Ten iron weights, 46 mm wide and about 31 kg each, hook side by side over a crossbar at the front of a tractor. The bar spans two upright arms whose inner faces are 466 mm apart; each weight has a recess 213 mm high, with 38 mm between its front wall and a lip that hangs 55 mm down behind the bar, and open to the rear below that lip; its centre of mass lies about 115 mm ahead of the bar. A lock rod through the arms and all ten weights keeps them from jumping off; a 3 mm washer on it fills the gap at each end of the row. The bar must carry all ten over rough ground and keep them from nodding forward, must let them be lifted off by hand, and stands out in rain and mud; 50 are made a year.

Carrying the weights is easy. 3.04 kN spread over 466 mm bend the bar with about 180 Nm, only 2 MPa in the section I choose. The nodding sets the shape.

With their mass 115 mm ahead, the weights turn forward with 3.04 × 0.115 = 0.35 kNm. Each one pulls with its lip at the bar's top and pushes with its recess's front wall at the bar's lower edge. A bar 130 mm high keeps that pair of forces to 2.7 kN for all ten; a square bar would leave them almost no lever. When a weight is lifted 55 mm to free its lip, 28 mm are still left under the bar.

At 30 mm thick it leaves 4 mm on each side between lip and front wall, enough for rough castings and paint to slip over. It is a plain rectangle of S355. This shop cuts that thickness by plasma, which is accurate enough here, and welds it between the arms. The outer weights hang only 3 mm from the arms, so a weld on the bar's top would hold them up. It runs only along the underside and up the lowest 70 mm of the rear face, below the lips; with a 5 mm throat it sees under 40 MPa from the resting weights.

The part in build123d (millimetres):

```python
"""Hanger, drawn lying flat: x runs along the bar, y is the height above the ground, and z runs forward from its rear face."""

import math
from build123d import *

WEIGHTS, WEIGHT_T = 10, 46
HANGER_T = 30
HANGER_Z = (660, 790)
STACK, SHIM = WEIGHTS * WEIGHT_T / 2, 3  # washers on the lock rod take up the scatter of the castings
ARM_X = STACK + SHIM


def outline(corners, radius=0):
    """A face through corners (u, v) or (u, v, its own radius), looking along +z."""
    if sum(a[0] * b[1] - a[1] * b[0] for a, b in zip(corners, corners[1:] + corners[:1])) < 0:
        corners = corners[::-1]
    turns = []
    for a, b, c in zip(corners[-1:] + corners[:-1], corners, corners[1:] + corners[:1]):
        p, r = Vector(b[:2]), b[2] if len(b) > 2 else radius
        u, v = (Vector(a[:2]) - p).normalized(), (Vector(c[:2]) - p).normalized()
        half = math.radians(u.get_angle(v)) / 2
        turns.append([p + u * (r / math.tan(half)), p + (u + v).normalized() * (r / math.sin(half) - r), p + v * (r / math.tan(half))] if r else [p])
    return Face(Wire([e for p, q in zip(turns, turns[1:] + turns[:1]) for e in ([Edge.make_three_point_arc(*p)] if len(p) > 1 else []) + [Edge.make_line(p[-1], q[0])]]))


def oblong(u0, u1, v0, v1, radius=0):
    return outline([(u0, v0), (u1, v0), (u1, v1), (u0, v1)], radius)


face = oblong(-ARM_X, ARM_X, *HANGER_Z)
t = HANGER_T
holes = ()

with BuildPart() as flat:
    with BuildSketch():
        add(face)
        for u, v, d in holes:
            with Locations((u, v)):
                Circle(d / 2, mode=Mode.SUBTRACT)
    extrude(amount=t, dir=(0, 0, 1))

result = flat.part
```
